Station staff shorten an air slide's stroke by moving a stop along each of its two guide shafts. The shaft is 9.525 mm, hardened and ground, and mustn't be marked. With the shaft's axis as datum, the stop lands on a flat aluminium face round a hole whose mouth is 16.5 mm wide. The air cylinder's surface is 16 mm from the axis, so stay inside that radius. At full stroke 22.7 mm of shaft is left above the face.

Staff have one hex key and reach in from the front. If one stop lands first, it takes the full steady load of 573 N alone, and it must not slip. A fast landing is estimated at 3.3 to 5.4 kN on the pair. The setting can be anywhere along the shaft. Dry, dusty, -10 to 50 °C. Two per slide makes 2,000 a year.

A set screw would mark the shaft, so this is a split collar that grips all round. It is turned and bored from free-cutting steel, then drilled, tapped, slit and blackened.

The 22.2 mm outside overlaps the 16.5 mm hole and stays 5 mm clear of the cylinder. The collar is 9 mm long, well within the 22.7 mm of shaft. Its 9.55 mm bore slides freely on the shaft when slack.

One No. 6-32 socket screw crosses the slit from the front, 7.7 mm from the axis. Its head lies in a 6.35 mm counterbore, and the far half is tapped. The 1.2 mm slit runs on past the bore and leaves a 3.5 mm hinge, on which the collar closes. I estimate the grip at 1.5 kN against 573 N, to be tested with oil on the shaft. Even a 3.3 kN landing would slip the pair, so short strokes have to run slowly.

The part in build123d (millimetres):

```python
"""Stop collar."""

from collections import namedtuple
from build123d import *

INCH = 25.4
BELOW = (Align.CENTER, Align.CENTER, Align.MAX)
ABOVE = (Align.CENTER, Align.CENTER, Align.MIN)
Thread = namedtuple("Thread", "d pitch drill")
COLLAR_THREAD = Thread(3.5, INCH / 32, 2.7)  # No. 6-32 UNC
EDGE = 0.3  # edge break and lead-in
COLLAR_D, COLLAR_T, COLLAR_BORE, COLLAR_CHAMFER = INCH * 7 / 8, 9, 9.55, 0.5
COLLAR_SCREW_X, COLLAR_SEAT_Y, COLLAR_SINK, COLLAR_CLEAR = 7.7, 4, INCH / 4, 3.9
SLIT_W, SLIT_BACK = 1.2, 7.6  # the slit runs on past the bore and leaves a hinge


def bore(d, depth, start=0):
    """A flat-bottomed hole under each location."""
    with Locations((0, 0, -start)):
        Cylinder(d / 2, depth, align=BELOW, mode=Mode.SUBTRACT)


def countersink(d, size=EDGE):
    """A 90 degree lead-in at the mouth of a hole."""
    Cone(d / 2 - size, d / 2 + size, 2 * size, align=BELOW, mode=Mode.SUBTRACT)


def top(z):
    return Plane.XY.offset(z)


def underside(z=0):
    return Plane((0, 0, z), x_dir=(1, 0, 0), z_dir=(0, 0, -1))


with BuildPart() as collar:
    Cylinder(COLLAR_D / 2, COLLAR_T, align=ABOVE)
    chamfer(collar.edges().filter_by(GeomType.CIRCLE), COLLAR_CHAMFER)
    with Locations(top(COLLAR_T), underside()):
        bore(COLLAR_BORE, COLLAR_T / 2)
        countersink(COLLAR_BORE)
    with Locations(Plane.XZ.offset(COLLAR_D / 2)), Locations((COLLAR_SCREW_X, COLLAR_T / 2)):
        bore(COLLAR_SINK, COLLAR_D / 2 - COLLAR_SEAT_Y)
        bore(COLLAR_CLEAR, COLLAR_D / 2)
        bore(COLLAR_THREAD.d, COLLAR_D)
    with Locations((-SLIT_BACK, 0, 0)):
        Box(COLLAR_D, SLIT_W, COLLAR_T, align=(Align.MIN, Align.CENTER, Align.MIN), mode=Mode.SUBTRACT)

result = collar.part
```
